Behind a water basin stand a motor, belts and circuit boards that need a splash cover. Datum: x from the middle, y backward from the basin's wall, z from the basin's underside.

The basin's floor runs on under the drive, 540 wide to y 110, top at z 15. Foam tape, 3 mm thick when free, seals along floor and wall and should be pressed to 2 mm. The contents reach z 116.5 and x ±266.5. Inside, an earthed panel ends at y 107, with M4 threads at z 34, x ±120 and ±245, and at x ±34, z 47 and 95 for a plug guard. A socket with a 22 mm collar sits at x 0, z 71. Cables rise through a duct at x 235, 36 x 11 mm inside, against the wall. The duct stays on the wall and ends over the cover, at z 121, with a 1.2 mm gasket under it that should be pressed to 1 mm. A cable post's foot stands on top, with M4 threads at x 77, y 57 and 87.

The cover comes off for service and must be earthed. Quantity 40 a year.

A cover that draws off backward in one piece, from under the duct and off the socket, with few seams, is best folded from one sheet: 3 mm aluminium 5052-H32, cut by laser and bent with a 3 mm inside radius.

The back and both sides fold down from the top. Only the two back corners stay open: upright, as 0.2 mm seams, and at the top, where the bends meet, as 6 mm notches with a 3 x 3 mm way inside. Sealant must fill both, or splashes run in. The top lies at z 120, with its underside at 117, 0.5 mm above the contents. The 1 mm left under the duct presses its gasket. The skirts end at z 17, and the front edge stops 2 mm short of the wall, so both tapes are pressed to 2 mm.

A notch in the front edge, 36 mm wide, opens into the duct. A 24 mm hole clears the socket's collar. All screw holes are 4.5 mm.

The cover is painted white, but the screw seats stay bare, so that the screws earth it to the panel.

CAD program (CadQuery, mm):

```python
"""Housing. The origin is the middle of the back's outer face, at the height of the top: y 110 and z 120 from the brief's datum. The seats of its screws stay bare, to earth it, and toothed washers lock all but the plug guard's. The sealant in its two corner seams is left out"""

import cadquery as cq

CLEAR = {2: 2.4, 2.5: 2.9, 3: 3.4, 4: 4.5, 5: 5.5}
TANK_W = 540
TANK_L = 790
FLOOR_T = 15
HALF = TANK_W / 2
TOWER_X = 235
TOWER_W = 40
DUCT_D = 15
DUCT_WALL = 2
HOUSE_L, HOUSE_H, HOUSE_T = 110, 120, 3
FOAM = 2
HOUSE_SKIRT, COVER_L = FLOOR_T + FOAM, HOUSE_L - FOAM
HOUSE_BACK = TANK_L + HOUSE_L
CORNER_GAP = 0.2
HOUSE_SCREWS = [(x, 34) for x in (-245, -120, 120, 245)]
SOCKET_Z = 71
SOCKET_WAY = 24
GUARD_SCREWS = [(x, z) for x in (-34, 34) for z in (47, 95)]
POST_X = 77
POST_Y = 822
POST_FOOT_SCREWS = (25, 55)

DUCT_BORE = (TOWER_W - 2 * DUCT_WALL, DUCT_D - 2 * DUCT_WALL)
DUCT_NOTCH = (DUCT_BORE[0], DUCT_D - DUCT_WALL - FOAM)
POST_HOLES = [(POST_X, POST_Y + y - HOUSE_BACK) for y in POST_FOOT_SCREWS]

bend, drop = 2 * HOUSE_T, HOUSE_SKIRT - HOUSE_H
wall_h, wall_z = -bend - drop, (drop - bend) / 2

# Top and sides
cover = (
    cq.Workplane("XZ", origin=(0, -bend, 0))
    .moveTo(-HALF, drop)
    .lineTo(-HALF, -bend)
    .tangentArcPoint((-HALF + bend, 0), relative=False)
    .lineTo(HALF - bend, 0)
    .tangentArcPoint((HALF, -bend), relative=False)
    .lineTo(HALF, drop)
    .lineTo(HALF - HOUSE_T, drop)
    .lineTo(HALF - HOUSE_T, -bend)
    .tangentArcPoint((HALF - bend, -HOUSE_T), relative=False)
    .lineTo(-HALF + bend, -HOUSE_T)
    .tangentArcPoint((-HALF + HOUSE_T, -bend), relative=False)
    .lineTo(-HALF + HOUSE_T, drop)
    .close()
    .extrude(COVER_L - bend)
)
side_ends = (
    cq.Workplane("XZ", origin=(0, -HOUSE_T - CORNER_GAP, 0))
    .pushPoints([(side * (HALF - HOUSE_T / 2), wall_z) for side in (1, -1)])
    .rect(HOUSE_T, wall_h)
    .extrude(bend - HOUSE_T - CORNER_GAP)
)

# Back, with its bend into the top
back_bend = (
    cq.Workplane("YZ")
    .moveTo(0, drop)
    .lineTo(0, -bend)
    .tangentArcPoint((-bend, 0), relative=False)
    .lineTo(-2 * bend, 0)
    .lineTo(-2 * bend, -HOUSE_T)
    .lineTo(-bend, -HOUSE_T)
    .tangentArcPoint((-HOUSE_T, -bend), relative=False)
    .lineTo(-HOUSE_T, drop)
    .close()
    .extrude(HALF - bend, both=True)
)
back = cq.Workplane("XZ").center(0, wall_z).rect(TANK_W, wall_h).extrude(HOUSE_T)
cover = cover.union(side_ends).union(back_bend).union(back)

# Duct notch and holes
notch = (
    cq.Workplane("XY")
    .center(TOWER_X, -COVER_L)
    .rect(DUCT_NOTCH[0], 2 * DUCT_NOTCH[1])
    .extrude(-HOUSE_T)
)
back_holes = (
    cq.Workplane("XZ")
    .pushPoints([(x, z - HOUSE_H) for x, z in HOUSE_SCREWS + GUARD_SCREWS])
    .circle(CLEAR[4] / 2)
    .extrude(HOUSE_T)
)
socket_hole = (
    cq.Workplane("XZ")
    .center(0, SOCKET_Z - HOUSE_H)
    .circle(SOCKET_WAY / 2)
    .extrude(HOUSE_T)
)
post_holes = (
    cq.Workplane("XY")
    .pushPoints(POST_HOLES)
    .circle(CLEAR[4] / 2)
    .extrude(-HOUSE_T)
)
cover = cover.cut(notch).cut(back_holes).cut(socket_hole).cut(post_holes)

result = cover
```
